Three sockets for add-on equipment sit in the robot's rear wall. Users plug and unplug them with gloves on, and miss. Provide a facing between the sockets and the wall, so that the sealed housing behind isn't what gets scratched and worn.

Measure from the middle socket's centre. The others are 35 mm to each side. Each socket has an M16 thread 11 mm long behind a 23 mm flange, and passes through a 16.5 mm hole in the 3.5 mm wall to a nut 3 mm thick. The wall has M3 threads 58 mm to each side, 7 mm above and below the centre. An antenna's foot starts 65 mm to one side. On the other side, 52 mm out, two M4 screws that hold a drive are sunk flush in the wall, 17 mm above and 20 mm below the centre; their heads are 9 mm across. The wall is flat from 24 mm above the centre to 38 mm below.

The facing must stay put when the sockets are out. Outdoors, wet. 300 a year.

The socket's thread leaves 11 - 3.5 - 3 = 4.5 mm for this part. A 1.5 mm sheet uses a third of that and still gives the flanges a flat seat. I choose 5052, laser-cut, tumbled and anodised black.

A plate 24 mm high would hold each 23 mm flange, but only (24 - 23) / 2 = 0.5 mm of it would show above and below, and a plug that misses high or low would still scratch the housing. So the plate is 44 mm high from 46 mm left to 46 mm right of the middle, which gives (44 - 23) / 2 = 10.5 mm there; its ends are 24 mm high, clear of the drive's screws. At 126 mm long it ends 63 mm from the middle, 2 mm short of the antenna's foot. Corners are rounded to 3 mm.

The three 16.5 mm holes repeat those in the wall. Four 3.4 mm holes take M3 screws near the ends, clear of the flanges, and hold the plate when a socket is changed. A 6 mm screw reaches through the full 3.5 mm of wall, so these screws need sealing as well as the sockets: each has a sealing ring under its head. Rings and flanges seal only on the plate's face, and water that creeps in behind the plate would still reach the wall's three holes and four threads. The plate is therefore bedded on the wall in non-setting sealant, with an unbroken ring round each hole. Screws and socket nuts squeeze the sealant to a film, so the flanges keep their flat seat. Whoever takes the plate off must bed it afresh.

The part in CadQuery (millimetres):

```python
"""Port plate. x runs across the wall and y up; the middle socket's centre is at x = 0, y = 88. z = 0 lies on the wall, bedded in non-setting sealant."""

import cadquery as cq

CLEAR = {2: 2.4, 2.5: 2.9, 3: 3.4, 4: 4.5, 5: 5.5}
PORT_Y, PORT_Z, PORT_HOLE, PORT_PLATE_T = (-35, 0, 35), 88, 16.5, 1.5
PORT_PLATE_SCREWS = [(y, PORT_Z + z) for y in (-58, 58) for z in (-7, 7)]

# Tall round the sockets, to catch plugs that miss; its low ends clear the drive's screws
plate = (
    cq.Workplane("XY", origin=(0, PORT_Z, 0))
    .polyline([(-63, -12), (-46, -12), (-46, -22), (46, -22), (46, -12), (63, -12),
               (63, 12), (46, 12), (46, 22), (-46, 22), (-46, 12), (-63, 12)])
    .close()
    .extrude(PORT_PLATE_T)
    .edges("|Z")
    .fillet(3)
)

result = (
    plate.faces(">Z")
    .workplane(origin=(0, 0, 0))
    .pushPoints([(y, PORT_Z) for y in PORT_Y])
    .hole(PORT_HOLE)
    .pushPoints(PORT_PLATE_SCREWS)
    .hole(CLEAR[3])
)
```
